Three carbon brushes, each 17.35 × 4.35 mm, must slide freely towards slip rings in the upper half of a 32 mm deep brush block. From the middle brush's axis at this part's lower face, the brushes stand at y 0 and ±7.5, with tails from z 0 to 12.5, and the rings run at z 31.1; a 5 mm spring follows each brush up its middle, and a lead folds beside each tail on the right. The lower half's leg ends at x −11.5; its 2 mm dowels enter 4.5 mm at (18, ±11.8) and its No. 2-56 screws 5.5 mm at (−4, ±12.6). A No. 8 screw crosses at x 16.5, z 15, and the right face, x 24, takes half a 15.9 mm receptacle, centred on z 0, and No. 4-40 screws at y ±9.13, z 9.13. Circuits at 28 V need 1.5 mm walls; 300 a year.

Phenolic laminate insulates, slides freely and mills cleanly.

The part is 29.5 mm high, which leaves 1.6 mm to the rings. A 4.5 mm slot that deep is hard to cut true from one side, so the slots run right through and are cut from both ends. The upper 14.5 mm is 17.5 × 4.5 mm and guides the brush with 0.15 mm of play. The lower 15 mm is 0.1 mm wider all round, so a small step between the two cuts can't pinch the brush.

Drilled 2 mm corners clear the brushes' square edges. The spring is thicker than the brush, so a round 5.5 mm channel runs up the middle of each slot. Walls between neighbours are at least 2 mm. A 12 mm deep lead pocket would cut away their last 4 mm, which misses the brief: bare brushes would face each other there across 7.5 − 4.35 = 3.15 mm of air, which carbon dust can bridge. So the pocket is 4 mm deep. The outer brushes are 25 mm long, so even with their tips flush their tails stay at z 29.5 − 25 = 4.5, above the walls' lower ends. The outer brushes' sleeved leads cross under the walls, so the slots' edges there are rounded by hand to about 0.5 mm after milling, which the model doesn't draw, and the leads' designer is asked for about 1 mm more length in these two. The left side stands 0.2 mm off the leg, so that the dowels alone place the part.

The part in CadQuery (millimetres):

```python
"""Guide."""

import cadquery as cq

BLOCK_LEFT, BLOCK_W, BLOCK_H = -22, 46, 48
BLOCK_D = 32
LEG_W = 10.5
BASE_H = 18.5
EDGE = 0.2
BLOCK_RIGHT, SEAM_X, GUIDE_H = BLOCK_LEFT + BLOCK_W, BLOCK_LEFT + LEG_W, BLOCK_H - BASE_H
GUIDE_LEFT = SEAM_X + 0.2  # clear of the leg, so that the dowels alone place the guide
MOUNT_X, MOUNT_Z, MOUNT_HOLE = 16.5, 33.5, 4.5
SLOT_W, SLOT_T, BRUSH_PITCH = 17.5, 4.5, 7.5
BRUSH_Y = (-BRUSH_PITCH, 0, BRUSH_PITCH)
EASE, EASED_L = 0.1, 15  # a slot's lower half is eased all round, so that its upper half alone guides the brush
CHANNEL_D = 5.5
RELIEF_D, RELIEF_IN = 2, 0.5  # drilled corners clear the square brushes
RELIEFS = [(u * (SLOT_W / 2 - RELIEF_IN), y + v * (SLOT_T / 2 - RELIEF_IN)) for y in BRUSH_Y for u, v in ((-1, -1), (1, -1), (1, 1), (-1, 1))]
CHAMBER_X, CHAMBER_W, CHAMBER_L, CHAMBER_DEPTH, CHAMBER_R = 9, 9, 21, 4, 3.5  # shallow, to keep the walls between live brushes; the slots' edges in its roof are rounded by hand, not drawn
BORE_D, BORE_DEPTH = 16.5, 12  # takes the receptacle's rear, 16.3 at most, and opens into the chamber
DOWELS = ((18, -11.8), (18, 11.8))
DOWEL_HOLE, DOWEL_DEPTH = 2.05, 5.5  # slip fits, shut in by both halves: a press would split the laminate
DOWEL_PILOT, DOWEL_PILOT_DEPTH = 1.9, DOWEL_DEPTH + 0.5
TIES = ((-4, -12.6), (-4, 12.6))
FLANGE_PITCH = 18.26
FLANGE_HOLES = [(u * FLANGE_PITCH / 2, v * FLANGE_PITCH / 2) for v in (-1, 1) for u in (-1, 1)]
SMALL_D = 2.85
TAP_DEPTH, PILOT_D, PILOT_DEPTH = 7, 2.25, 8.2
TIE_D = 2.18
TIE_TAP_DEPTH, TIE_PILOT_D, TIE_PILOT_DEPTH = 6.5, 1.75, 8


def receptacle_seat(seam, side):
    """The half bore and two tapped holes that each half of the block has on its right face."""
    holes = [(u, v) for u, v in FLANGE_HOLES if v * side > 0]
    return (
        cq.Workplane("YZ", origin=(BLOCK_RIGHT, 0, seam))
        .circle(BORE_D / 2).extrude(-BORE_DEPTH)
        .pushPoints(holes).circle(SMALL_D / 2).extrude(-TAP_DEPTH)
        .pushPoints(holes).circle(PILOT_D / 2).extrude(-PILOT_DEPTH)
    )


def joint_recesses():
    """The wiring chamber and the dowel holes that each half has in its joint face."""
    return (
        cq.Workplane("XY")
        .pushPoints([(CHAMBER_X, 0)]).rect(CHAMBER_W, CHAMBER_L).extrude(CHAMBER_DEPTH)
        .edges("|Z").fillet(CHAMBER_R)
        .pushPoints(DOWELS).circle(DOWEL_HOLE / 2).extrude(DOWEL_DEPTH)
        .pushPoints(DOWELS).circle(DOWEL_PILOT / 2).extrude(DOWEL_PILOT_DEPTH)
    )


brushes = [(0, y) for y in BRUSH_Y]

guide = (
    cq.Workplane("XY", origin=(GUIDE_LEFT, 0, 0))
    .box(BLOCK_RIGHT - GUIDE_LEFT, BLOCK_D, GUIDE_H, centered=(False, True, False))
    .faces("<Y").edges().chamfer(EDGE)
    .copyWorkplane(cq.Workplane("XZ"))
    .pushPoints([(MOUNT_X, MOUNT_Z - BASE_H)]).circle(MOUNT_HOLE / 2).cutBlind(BLOCK_D, both=True)
    .copyWorkplane(cq.Workplane("XY"))
    .pushPoints(brushes).rect(SLOT_W, SLOT_T).cutBlind(GUIDE_H)
    .pushPoints(brushes).circle(CHANNEL_D / 2).cutBlind(GUIDE_H)
    .pushPoints(RELIEFS).circle(RELIEF_D / 2).cutBlind(GUIDE_H)
    .pushPoints(brushes).rect(SLOT_W + 2 * EASE, SLOT_T + 2 * EASE).cutBlind(EASED_L)
    .pushPoints(TIES).circle(TIE_D / 2).cutBlind(TIE_TAP_DEPTH)
    .pushPoints(TIES).circle(TIE_PILOT_D / 2).cutBlind(TIE_PILOT_DEPTH)
    .cut(joint_recesses())
    .cut(receptacle_seat(0, 1))
)

result = guide
```
